A robot's shoulder joint has a bare metal cup that shows through a slot in the arm's cover; this part hides it. The cup is a cylinder 82 mm across, and the datum is its axis and the slot's middle. On the side away from the torso it has screwdriver holes, which reach 22 mm to each side of the middle. Toward the torso a neck 52 mm wide leaves the cup, with 9 mm fillets at its root. The slot is 54 mm wide. The upper arm's bracket swings round the cup through 165°; it has a recess 56 mm wide whose floor passes 48 mm from the axis. Beside the recess the bracket comes to 42 mm from the axis. The part lies in the recess and slides onto the cup along the axis together with the bracket; then it stays still on the cup, and bears only touch and knocks. Two go into each robot, 200 a year.

What is wanted is a trim strip that fills a known gap. I print it in PA12 powder and paint it to match the arm.

It is a ring with an opening for the neck. The bore is 82.2 mm, a close fit for bonding on the cup. The ring is cut off 18 mm from the axis on the neck's side, which keeps it about 11 mm clear of the fillets. It still wraps round more than half of the cup, but that alone doesn't lock it: the opening is 74 mm wide, and about 30 N springs the ends the 8 mm apart that let it off sideways. The bond is what holds it. It has to slide on along the axis in the bracket's recess, since the bracket can't pass a band that is already on the cup; it is centred in the recess before the bond sets.

A width of 51 mm covers the screwdriver holes and leaves 1.5 mm to each edge of the slot. The outside is crowned: 47 mm radius in the middle, 45.5 at the edges. That leaves 1 mm under the swinging bracket and 2.5 mm on each side in its recess.

The part in build123d (millimetres):

```python
"""Shoulder band. The strip that shows in the shoulder's slot; it hides the cup and its access holes."""

import math
from types import SimpleNamespace as Sizes
from build123d import *

ADD = Mode.ADD
CUT = Mode.SUBTRACT


def at(axis, u, v, w):
    """The point (u, v) of the plane across an axis, w along it."""
    return Vector({"x": (w, u, v), "y": (u, w, v), "z": (u, v, w)}[axis])


def outline(corners):
    """A flat face through corners (u, v), or (u, v, radius) where the corner is round."""
    ends = []
    for k, corner in enumerate(corners):
        before, here, after = (Vector(*c[:2]) for c in (corners[k - 1], corner, corners[(k + 1) % len(corners)]))
        if len(corner) == 2:
            ends.append([here])
            continue
        a, b = (before - here).normalized(), (after - here).normalized()
        half = math.radians(a.get_angle(b)) / 2
        reach = corner[2] / math.tan(half)
        ends.append([here + a * reach, here + (a + b).normalized() * corner[2] * (1 / math.sin(half) - 1), here + b * reach])
    edges = []
    for one, other in zip(ends, ends[1:] + ends[:1]):
        if len(one) == 3:
            edges.append(Edge.make_three_point_arc(*one))
        if (one[-1] - other[0]).length > 1e-6:
            edges.append(Edge.make_line(one[-1], other[0]))
    return Face(Wire(edges))


def slab(face, axis, start, end, mode=ADD):
    """Extrudes a sketch along x (drawn in y, z), y (drawn in x, z) or z (drawn in x, y)."""
    plane = {"x": Plane.YZ, "y": Plane.XZ, "z": Plane.XY}[axis]
    return extrude(face.moved(Location(at(axis, 0, 0, start)) * plane.location), amount=abs(end - start), dir=at(axis, 0, 0, end - start).normalized(), mode=mode)


def turned(profile, place=Location(), mode=ADD):
    """Revolves a half section of (radius, z) corners about the z axis of a place."""
    return revolve(outline(profile).moved(place * Plane.XZ.location), Axis(place), mode=mode)


SHOULDER_CUP = Sizes(ring=82, half=26)

r = SHOULDER_CUP.ring / 2
with BuildPart() as part:
    turned([(r + 0.1, -25.5), (r + 4.5, -25.5), (r + 6, -14), (r + 6, 14), (r + 4.5, 25.5), (r + 0.1, 25.5)])
    slab(outline([(18, -70), (70, -70), (70, 70), (18, 70)]), "z", -30, 30, CUT)

result = part.part
```
